Design the visible top plate of a round floor robot, which also closes the hinge of its lid. Take the shell's top face as z = 0, with the origin on the body's axis and y forward, in mm. The shell's rear wall has a 135 radius and ends at y 4 on both sides; in front, a bumper's inner edge of 119 radius comes back to the body's axis at full stroke. Within 16.6 degrees of the rear, the wall stops at z -4.2 as a comb of exhaust ribs, whose inner faces, on a 131.9 radius, need a backing. The stub of the shell's sprue stands at (0, 36.2). The lid is about 202 wide at its front edge (y 34.5), narrows 11 degrees a side rearward and ends on a 121.5 radius, where a finger must get under it. Over its middle 130, the front edge is notched back to y 31.5 for a fixed strip by the hinge. The shell's keeper for the lid's catch rises to z -3 behind y -122.7. A 38 x 18 button with 6.5 corners rises at (0, 71.5). The lid's 4 mm hinge pins lie at y 46, z -4.6, from x ±36.5 to ±59.5, and 10 N may push on the open lid's edge, 167 from them. The lid's two arms are 16 wide, at x ±48. Screws come from below, through the shell at z -5.7 in front and from the base at z -11.7 behind. Volume: 200,000 a year.

A show surface with bosses only beneath it suits a straight-pull ABS moulding. At their roots the bosses' walls are 1.4 to 2.1 mm thick, though, over the 1.1 mm (60% of the plate) that keeps sink marks away. A polished face would show these, so the cavity gets a fine matt texture there. The plate is 1.8 mm thick, with a 1.5 mm radius on its rear rim.

In front it shrinks to a 114.5 mm radius, which leaves the bumper 4.5 mm at full stroke. Only a 38 mm tab reaches out to 119 mm, where the bumper's inner edge stops.

The lid's opening stands about 1 mm off the lid, and the button's hole 0.3 mm off the button. Behind the lid, a 3 mm deep recess lets a finger in. It has no outer edge, but runs out over the wall that backs the exhaust ribs, so a fingertip comes in from behind and reaches the recess's floor, 1.2 mm below the lid's underside. An outer edge at a 126 mm radius would leave 4.5 mm, which takes a nail but no fingertip. Even at 130.3 mm, right against that wall, it would leave only 8.8 mm, into which a round fingertip 12 mm thick sinks 1.9 mm, hardly past the lid's own 1.8 mm. The wall still ends 3 mm above the ribs.

Four pegs reach down to 0.1 mm above the hinge pins and keep them in their open saddles, so the hinge needs no parts of its own. Pushed when open, the lid levers against the front edge of its opening. Two screws stand on each side there, at x 35.5 and 60.5, and the lid's arm bears between them.

The model, in CadQuery:

```python
"""Deck. Here z counts from the floor: the shell's top face, z = 0 in the brief, lies at SEAT, 65.2."""

import cadquery as cq
from math import cos, degrees, radians, sin, tan

WALL = 1.8
THIN = 1.5
DRAFT, PLAY, LEAD_IN = 0.6, 0.2, 0.3       # degrees; running clearance; chamfer at bores
SHUT, GATE_WELL = 3, 0.7                   # degrees where steel shuts on steel; depth of the dimples that clear a sprue's stub
BOSS = 4.4
PILOT = 1.7
BIG_BOSS = 6
BIG_PILOT = 2.3
SIDES = (1, -1)
R = 135
TOP = 67
EDGE_R = 1.5
SEAT = TOP - WALL                          # top of the shell, underside of deck and lid
DECK_R = 114.5
TAB_R = 119
TAB_W = 38
END_Y, END_ANGLE, END_X = 4, 25, 112       # the slanted step at which the rear wall ends
PAD_W, PAD_X, PAD_H = 7.5, 122, 0.7        # raised tips of the deck
COMB_Z = 61
NOTCH_R = 131.8
NOTCH_ANGLE = 16.6
TOWER_Z = 53.5                             # where the base's screw towers meet their bosses
REAR_SCREWS = [(s * x, y) for x, y in ((114, -14), (97, -68)) for s in SIDES]
DECK_SCREWS = [(s * x, y) for x, y in ((35.5, 36.5), (60.5, 36.5), (24, 104)) for s in SIDES]   # the open lid bears between two
CUP_Z = 59.5                               # floor of the cups that take the deck's short bosses
LID_FRONT, LID_REAR_R, LID_HALF, LID_TAPER = 35, 122, 101.5, 11
LID_CORNERS, SEAM = (24, 18), 0.5
STRIP_Y, STRIP_L, STRIP_W, STRIP_TIP = 36.2, 130, 7.2, 4
GROOVE_W, GROOVE_H = 1, 0.7
SHELL_GATE = (0, STRIP_Y)                  # under the hinge strip
RECESS_R, RECESS_ANGLES, RECESS_Z = NOTCH_R + 1, (11.2, 9.6), 64   # past the plate's edge, so that a fingertip gets in from behind
HINGE_Y, HINGE_Z, HINGE_X, HINGE_PIN, HINGE_PIN_L = 46, 60.6, 48, 4, 23
ARM_W = 16
KEEPER_Y = -122.7
BUTTON_Y, BUTTON_L, BUTTON_W, BUTTON_R = 71.5, 38, 18, 6.5


def slope(height, angle=DRAFT):
    return height * tan(radians(angle))


def polar(radius, angle):
    return radius * cos(radians(angle)), radius * sin(radians(angle))


def level(z, x=0, y=0):
    return cq.Workplane("XY", origin=(x, y, z))


def spun(profile):
    """A profile of (radius, z) revolved about z."""
    return cq.Workplane("XZ").polyline(profile).close().revolve(360, (0, 0, 0), (0, 1, 0))


def sector(z0, z1, r0, r1, half0, half1=None, middle=-90, draft=0):
    """Part of a ring; its inner and outer arcs may span different angles. Narrows by the draft toward z1."""
    inset = slope(abs(z1 - z0), draft)
    ring = spun([(r0, z0), (r1, z0), (r1 - inset, z1), (r0 + inset, z1)])
    sides = []
    for k in (-1, 1):
        inner = cq.Vector(*polar(r0, middle + k * half0))
        outer = cq.Vector(*polar(r1, middle + k * (half1 or half0)))
        reach = (outer - inner) * (20 / (r1 - r0))     # carries the side well past both arcs
        sides.append((inner - reach, outer + reach))
    (a, b), (d, c) = sides
    wedge = level(z0).polyline([a, b, c, d]).close().extrude(z1 - z0, taper=draft)
    return ring.intersect(wedge)


def behind(shift):
    """All that lies behind the slanted ends of the rear wall."""
    far = R + 40
    y = lambda x: END_Y + shift + slope(R - x, END_ANGLE)
    points = [(-far, -far), (far, -far), (far, y(far)), (END_X, y(END_X)), (-END_X, y(END_X)), (-far, y(far))]
    return cq.Workplane("XY").polyline(points).close().extrude(2 * TOP)


def lid_opening():
    rear_half = LID_HALF - slope(LID_FRONT + R, LID_TAPER)
    corners = [(-rear_half, -R), (rear_half, -R), (LID_HALF, LID_FRONT), (-LID_HALF, LID_FRONT)]
    return (
        level(SEAT).polyline(corners).close().offset2D(SEAM, "intersection").extrude(WALL)
        .intersect(level(SEAT).circle(LID_REAR_R + SEAM).extrude(WALL))
        .edges("|Z").edges("<Y").fillet(LID_CORNERS[1] + SEAM)
        .edges("|Z").edges(">Y").fillet(LID_CORNERS[0] + SEAM)
    )


def strip_outline(z):
    x, y = STRIP_L / 2, STRIP_W / 2
    corners = [(x, 0), (x - STRIP_TIP, y), (STRIP_TIP - x, y), (-x, 0), (STRIP_TIP - x, -y), (x - STRIP_TIP, -y)]
    return level(z, 0, STRIP_Y).polyline(corners).close()


def button_hole(grow):
    return (
        level(SEAT, 0, BUTTON_Y)
        .rect(BUTTON_L + 2 * grow, BUTTON_W + 2 * grow)
        .extrude(WALL)
        .edges("|Z").fillet(BUTTON_R + grow)
    )


def peg(diameter, z0, z1, draft=DRAFT):
    """Round, rooted at z0, with the diameter at its tip z1."""
    return spun([(0, z0), (diameter / 2 + slope(abs(z1 - z0), draft), z0), (diameter / 2, z1), (0, z1)])


def bore(diameter, mouth, end, draft=0):
    """A hole with a lead-in at its mouth and the diameter at its end."""
    r = diameter / 2 + slope(end - mouth, draft)
    return spun([(0, mouth), (r + LEAD_IN, mouth), (r, mouth + LEAD_IN), (diameter / 2, end), (0, end)])


def boss(z0, z1, diameter=BOSS, pilot=PILOT, depth=10):
    """A screw boss with its cored pilot hole."""
    depth = min(depth, z0 - z1)
    return peg(diameter, z0, z1, 0.8).cut(bore(pilot - 2 * slope(depth - 5), z1, z1 + depth, DRAFT))


def finger_recess():
    return sector(TOP, RECESS_Z, LID_REAR_R - 0.5, RECESS_R, RECESS_ANGLES[0] + 0.3, RECESS_ANGLES[1], draft=SHUT)


def make_deck():
    # Rear plate with its rounded rim, raised tips, smaller front and stop tab
    deck = level(SEAT).circle(R).extrude(WALL).faces(">Z").edges().fillet(EDGE_R).intersect(behind(0))
    tips = (
        level(TOP - 0.5).circle(R - EDGE_R + 0.3).extrude(PAD_H + 0.5)
        .intersect(behind(0))
        .cut(behind(-PAD_W))
        .cut(cq.Workplane("XY").rect(2 * PAD_X, 2 * R).extrude(2 * TOP))
    )
    deck = deck.union(tips).union(level(SEAT).circle(DECK_R).extrude(WALL))
    tab = degrees(TAB_W / 2 / TAB_R)
    deck = deck.union(sector(SEAT, TOP, DECK_R - 1, TAB_R, tab + 1.2, tab, 90))

    # Notch over the exhaust comb, whose ribs lean on its back wall
    deck = deck.cut(sector(SEAT, TOP, NOTCH_R, R + 5, NOTCH_ANGLE))
    deck = deck.union(sector(SEAT, COMB_Z - 2, NOTCH_R - THIN, NOTCH_R, NOTCH_ANGLE, draft=DRAFT))

    # Lid opening, hinge strip and button hole
    deck = (
        deck.cut(lid_opening())
        .cut(strip_outline(TOP - GROOVE_H).offset2D(GROOVE_W, "intersection").extrude(GROOVE_H))
        .union(strip_outline(SEAT).extrude(WALL))
        .cut(button_hole(PLAY + 0.1))
    )

    # Finger recess, open to the rear; its floor ends in the wall behind the comb
    wide, narrow = RECESS_ANGLES
    deck = deck.union(sector(SEAT, RECESS_Z - THIN, -KEEPER_Y, NOTCH_R - THIN / 2, wide + 0.8, narrow + 0.8))
    deck = deck.cut(finger_recess())

    # Dimple that clears the shell's sprue, pegs that close the lid's hinge, rim ribs and bosses
    deck = deck.cut(peg(6, SEAT, SEAT + GATE_WELL, 30).translate((*SHELL_GATE, 0)))
    for s in SIDES:
        deck = deck.union(
            level(SEAT, s * HINGE_X, HINGE_Y)
            .rarray((ARM_W + HINGE_PIN_L) / 2 + 0.4, 1, 2, 1)
            .rect(2.2, 2.6)
            .extrude(HINGE_Z + (HINGE_PIN + PLAY) / 2 - SEAT)
        )
        for middle in (12, 40):
            deck = deck.union(
                sector(SEAT, SEAT - 2.5, R - WALL - 1.6, R - WALL - 0.4, 10, middle=-90 + s * (90 - middle), draft=2)
            )
    deck_boss = boss(SEAT, CUP_Z)
    for x, y in DECK_SCREWS:
        deck = deck.union(deck_boss.translate((x, y, 0)))
    rear_boss = boss(SEAT, TOWER_Z, BIG_BOSS, BIG_PILOT, 11.5)
    for x, y in REAR_SCREWS:
        deck = deck.union(rear_boss.translate((x, y, 0)))
    return deck


result = make_deck()
```
